A drone's cameras sit in a ball that tilts in a yoke, and this is the ball's rear half; 200 are needed a year. From the ball's centre, x runs along the tilt axis and y to the rear. The front half, a shell of 72 mm radius with flat sides at x = ±55, meets it at y = 0. Two bearing housings 48 mm across have end faces at x = ±53, each with four M2.5 threads on a 40 mm circle; 30 mm shaft flanges turn outside them. The yoke passes at y = 74 and x = ±57.5, and four screw heads on it, centred 11 mm from the y axis, reach in to y = 72.4. The cameras reach 67 mm from the centre. A 100 g balance weight bears at x = -33, y = 52. Just past 40° up, a 3 mm pin on the yoke, 27 mm straight behind the axis and reaching in to x = 55.5, must stop the ball against 0.3 N m. Rain hits it.

The ball turns 2 mm from the yoke and 1 mm from its screw heads, so the outside stays a 72 mm sphere with flat sides. A 1.8 mm wall leaves about 3 mm round the cameras. I print it in PA12 powder: cradles, boss and stop come in one piece, and 200 a year doesn't justify a mould.

Inside each flat side a half-round cradle, 4 mm deep and 48.2 mm across, closes round the housing. Two 2.9 mm holes a side pass screws into its threads, and a 32 mm opening clears the shaft flange.

A boss 8 mm across rises to y = 52 for the balance weight, with a 2.3 mm pilot hole for a tapping screw that stops 2 mm short of the outer surface. On one side stands a 5 mm stop lug, 2 mm high. It takes 11 N (0.3 N m at 27 mm), under 1 MPa in shear. The rim stops 0.1 mm short of the joint plane to leave room for sealant, and paint closes the surface. Rain also gets through the 32 mm openings to the housings' end faces, so these are bedded in sealant too.

CAD program (build123d, mm):

```python
"""Ball rear."""

import math
from build123d import *

ball_r, ball_side, ball_face, ball_wall = 72, 55, -60, 1.8
axis_d = 48
pitch_front = 53
front_circle = 40
flange_d = 30
cradle_l, cradle_play = 4, 0.2  # the ball's halves close round the housings
trim_at = (-33, 0)
trim_y = 52
pitch_down = -120
pitch_up = 40
stop_circle = 54
stop_lug = 5
stop_lug_h = 2
stop_lead = 11
CLEAR = {2: 2.4, 2.5: 2.9, 3: 3.4, 4: 4.5, 5: 5.5}
UP = (Align.CENTER, Align.CENTER, Align.MIN)


def polar(r, angle):
    return r * math.cos(math.radians(angle)), r * math.sin(math.radians(angle))


def circle_of(d, count=4, first=45):
    return [polar(d / 2, first + 360 * k / count) for k in range(count)]


def holes(points, way, d, depth, mode=Mode.SUBTRACT):
    """Flat-ended holes that start at the points and run along way."""
    with Locations(*[Plane(origin=p, z_dir=way) for p in points]):
        Cylinder(d / 2, depth, align=UP, mode=mode)


def pegs(points, way, d, length):
    holes(points, way, d, length, Mode.ADD)


def at_y(points, y):
    return [(x, y, z) for x, z in points]


def at_x(points, x):
    return [(x, y, z) for y, z in points]


def ball_body(inset):
    with BuildPart() as ball:
        Sphere(ball_r - inset, rotation=(0, 90, 0))
        side = ball_side if not inset else pitch_front
        with Locations((0, ball_face + inset, 0)):
            Box(2 * side, 3 * ball_r, 3 * ball_r, align=(Align.CENTER, Align.MIN, Align.CENTER), mode=Mode.INTERSECT)
    return ball.part


def ball_shell(keep):
    lugs = [polar(stop_circle / 2, a) for a in (pitch_down - stop_lead, pitch_up + stop_lead)]
    with BuildPart() as shell:
        add(ball_body(0))
        add(ball_body(ball_wall), mode=Mode.SUBTRACT)
        pegs(at_x(lugs, ball_side), (1, 0, 0), stop_lug, stop_lug_h)
        for s in (-1, 1):
            pegs([(s * pitch_front, 0, 0)], (-s, 0, 0), axis_d + cradle_play + 2 * ball_wall, cradle_l)
            holes([(s * pitch_front, 0, 0)], (-s, 0, 0), axis_d + cradle_play, cradle_l)
        holes([(-ball_r, 0, 0)], (1, 0, 0), flange_d + 2, 2 * ball_r)
        holes(at_x(circle_of(front_circle), -ball_r), (1, 0, 0), CLEAR[2.5], 2 * ball_r)
        split(bisect_by=Plane.XZ.offset(0.1 if keep == Keep.TOP else -0.1), keep=keep)
    return shell.part


with BuildPart() as boss:
    pegs(at_y([trim_at], trim_y), (0, 1, 0), 8, 20)
    add(ball_body(ball_wall / 2), mode=Mode.INTERSECT)
with BuildPart() as rear:
    add(ball_shell(Keep.BOTTOM))
    add(boss.part)
    holes(at_y([trim_at], trim_y), (0, 1, 0), 2.3, 9)

result = rear.part
```
